A wafer robot of up to 16 kg hangs by this piece through the deck of a clean-room tool. Heights are from the deck's top face, positions from the column's axis.
- Deck: 215.9 mm hole, three 1/4-20 bolts on a 228.6 mm circle. The robot must be levelled there.
- An 80 mm column slides through the middle. A flat ring on top, 185 mm across, closes the gap round it; it has six M3 screws on a 112 mm circle.
- The frame's spine ends at height -14: 96 x 16 mm, its middle 76 mm behind the axis, with M6 threads at x ±12 and ±36 and 5 mm dowels at ±24.
- A lift stop, 15 mm across and 50 mm behind the axis, ends at height 0, has an M4 thread in that end and pushes up with an estimated 1.6 kN.
- Covers of 199.2 mm inside diameter end below the deck face, with M2.5 screws every 30° at height -7.
- The arm sweeps 34.5 mm above the deck.
- Keep it light: two people lift the robot. 300 a year.

Nearly everything here is round about the column, so I turn the flange from a 6061-T6 disc, then drill it from above and pocket it from below. It is anodised black.

At 254 mm across, it overlaps the deck's hole by 19 mm all round. Three 7.1 mm holes take the deck bolts. Beside each is a 1/4-28 thread for a levelling screw, and the 12.7 mm plate gives that thread nearly two diameters of length. The bevel at the rim is only 4 mm wide, so that the deck bolts' heads seat all round: a 9.5 mm head reaches 4.8 mm from its bolt's axis, and the top is flat for 8.7 mm outside the axes. A 10 mm bevel would begin 2.7 mm outside them and take over a quarter of each head's seat.

Below the deck a spigot of 199.2 mm centres the covers. A pocket 14 mm deep takes out about 0.6 kg. It leaves a rim 10.6 mm thick, enough for M2.5 threads 7 mm deep, and a solid pad over the spine. The lift stop stands in the pocket, with its axis 12 mm from that pad, so its push is well supported.

The spine's screw heads are sunk 7 mm, so that the ring lies flat over them and hides them. The bore is 84 mm and stays 2 mm clear of the column; the ring makes the narrow gap.

CAD program (build123d, mm):

```python
"""Flange. z = 0 is the spigot's underside, 14 mm below the deck's top face; +y points back, to the spine. CAN_TOP and the names in _Z count from the can's bottom."""

import math
from build123d import *

HANGING = (Align.CENTER, Align.CENTER, Align.MAX)
FLIP = Rot(0, 180, 0)


def polar(r, angle, about=(0, 0)):
    return about[0] + r * math.cos(math.radians(angle)), about[1] + r * math.sin(math.radians(angle))


def circle_of(d, count, start=0, about=(0, 0)):
    return [polar(d / 2, start + 360 * k / count, about) for k in range(count)]


def pair(x, y):
    return [(-x, y), (x, y)]


def from_above(z, points):
    return [Pos(x, y, z) for x, y in points]


def from_below(z, points):
    return [Pos(x, y, z) * FLIP for x, y in points]


def from_outside(r, z, angles):
    return [Rot(0, 0, a) * Pos(r, 0, z) * Rot(0, 90, 0) for a in angles]


UNC4, UNF_QUARTER, G_QUARTER = 2.845, 6.35, 13.157  # 4-40 UNC, 1/4-28 UNF and G1/4
PITCH = {2: 0.4, 2.5: 0.45, UNC4: 0.635, 3: 0.5, 4: 0.7, 5: 0.8, 6: 1, UNF_QUARTER: 0.907, G_QUARTER: 1.337}
CLEAR = {2: 2.4, 2.5: 2.9, UNC4: 3.2, 3: 3.4, 4: 4.5, 5: 5.5, 6: 6.6}
HEAD_ROOM = {3: 6, 4: 8, 5: 9.5, 6: 11}
EDGE = 0.3  # broken edge and lead-in of turned pieces
DOWEL_PLAY = 0.02  # in the piece that lifts off its dowels
DRILL_POINT = 0.3  # length of a 118 degree point, in drill diameters
CAN_D, CAN_TOP = 203.2, 376
COVER_T = 2
CORE_D = CAN_D - 2 * COVER_T
COVER_SCREW_STEP = 30
COVER_SCREW_ANGLES = list(range(0, 360, COVER_SCREW_STEP))
BASE_T = SPIGOT_H = 14
COVER_ROWS_Z = (BASE_T / 2, CAN_TOP - SPIGOT_H / 2)
FLANGE_D, FLANGE_T, BEVEL_W, BEVEL_H, FLANGE_EDGE = 254, 12.7, 4, 2.2, 0.5  # the bevel stays clear of the deck bolts' heads
FLANGE_Z = CAN_TOP - SPIGOT_H
FLANGE_BORE, FLANGE_POCKET_D, FLANGE_PAD_Y = 84, 178, 62
DECK_BOLT_CIRCLE, DECK_BOLT_HOLE = 228.6, 7.1
DECK_BOLTS = circle_of(DECK_BOLT_CIRCLE, 3, 30)
JACKSCREWS = circle_of(DECK_BOLT_CIRCLE, 3, 25)
GAP_RING_SCREWS = circle_of(112, 6)
SPINE_T = 16
SPINE_Y = 68
SPINE_MID = SPINE_Y + SPINE_T / 2
SPINE_SCREWS = [(x, SPINE_MID) for x in (-36, -12, 12, 36)]
SPINE_SCREW_SINK, SPINE_DOWEL, SPINE_DOWEL_IN, SPINE_DOWELS = 7, 5, 8, pair(24, SPINE_MID)
LIFT_STOP = [(0, 50)]
STOP_SCREW_SINK = 7


def half_section(corners):
    return Face(Wire.make_polygon([(r, 0, z) for r, z in corners]))


def drill(places, d, depth):
    with Locations(*places):
        Cylinder(d / 2, depth, align=HANGING, mode=Mode.SUBTRACT)


def blind(places, d, depth):
    """A drilled hole that ends in the drill's point."""
    with Locations(*places):
        add(Solid.revolve(half_section([(0, 0), (d / 2, 0), (d / 2, -depth), (0, -depth - DRILL_POINT * d)]), 360, Axis.Z), mode=Mode.SUBTRACT)


def core_d(m):
    return round(20 * (m - PITCH[m])) / 20 if m < 4 else round(m - PITCH[m], 1)


def pilot_d(d):
    return round(d - 0.2, 1)


def tap(places, m, depth):
    """A blind thread, with its core hole three pitches deeper."""
    drill(places, m, depth)
    blind(places, core_d(m), depth + 3 * PITCH[m])


def ream(places, d, depth):
    """A blind reamed hole, with room for the reamer's lead and its chips."""
    drill(places, d, depth)
    blind(places, pilot_d(d), depth + 0.6)


def counterbore(places, m, sink, depth):
    drill(places, CLEAR[m], depth)
    drill(places, HEAD_ROOM[m], sink)


def break_mouth(places, d):
    """Takes the sharp edge off a hole."""
    with Locations(*places):
        Cone(d / 2, d / 2 + EDGE, EDGE, align=HANGING, mode=Mode.SUBTRACT)


top, r = SPIGOT_H + FLANGE_T, FLANGE_D / 2
with BuildPart() as flange:
    revolve(half_section([(FLANGE_BORE / 2, 0), (CORE_D / 2 - FLANGE_EDGE, 0), (CORE_D / 2, FLANGE_EDGE), (CORE_D / 2, SPIGOT_H), (r, SPIGOT_H),
                          (r, top - BEVEL_H), (r - BEVEL_W, top), (FLANGE_BORE / 2, top)]))
    chamfer(flange.edges().filter_by(GeomType.CIRCLE).group_by(SortBy.RADIUS)[-1], FLANGE_EDGE)  # both edges of the rim
    with BuildSketch() as pocket:  # leaves the rim for the covers and a pad for the spine
        Circle(FLANGE_POCKET_D / 2)
        with Locations((0, FLANGE_PAD_Y)):
            Rectangle(FLANGE_D, r, align=(Align.CENTER, Align.MIN), mode=Mode.SUBTRACT)
        fillet(pocket.vertices().group_by(Axis.Y)[-1], 11)
    extrude(amount=SPIGOT_H, mode=Mode.SUBTRACT)
    tap(from_outside(CORE_D / 2, COVER_ROWS_Z[1] - FLANGE_Z, COVER_SCREW_ANGLES), 2.5, 7)
    counterbore(from_above(top, SPINE_SCREWS), 6, SPINE_SCREW_SINK, top)
    counterbore(from_above(top, LIFT_STOP), 4, STOP_SCREW_SINK, FLANGE_T)
    ream(from_below(0, SPINE_DOWELS), SPINE_DOWEL + DOWEL_PLAY, SPINE_DOWEL_IN + 0.5)
    for holes, d in ((DECK_BOLTS, DECK_BOLT_HOLE), (JACKSCREWS, UNF_QUARTER)):
        drill(from_above(top, holes), d, FLANGE_T)
        break_mouth(from_above(top, holes) + from_below(SPIGOT_H, holes), d)
    tap(from_above(top, GAP_RING_SCREWS), 3, 6)

result = flange.part
```
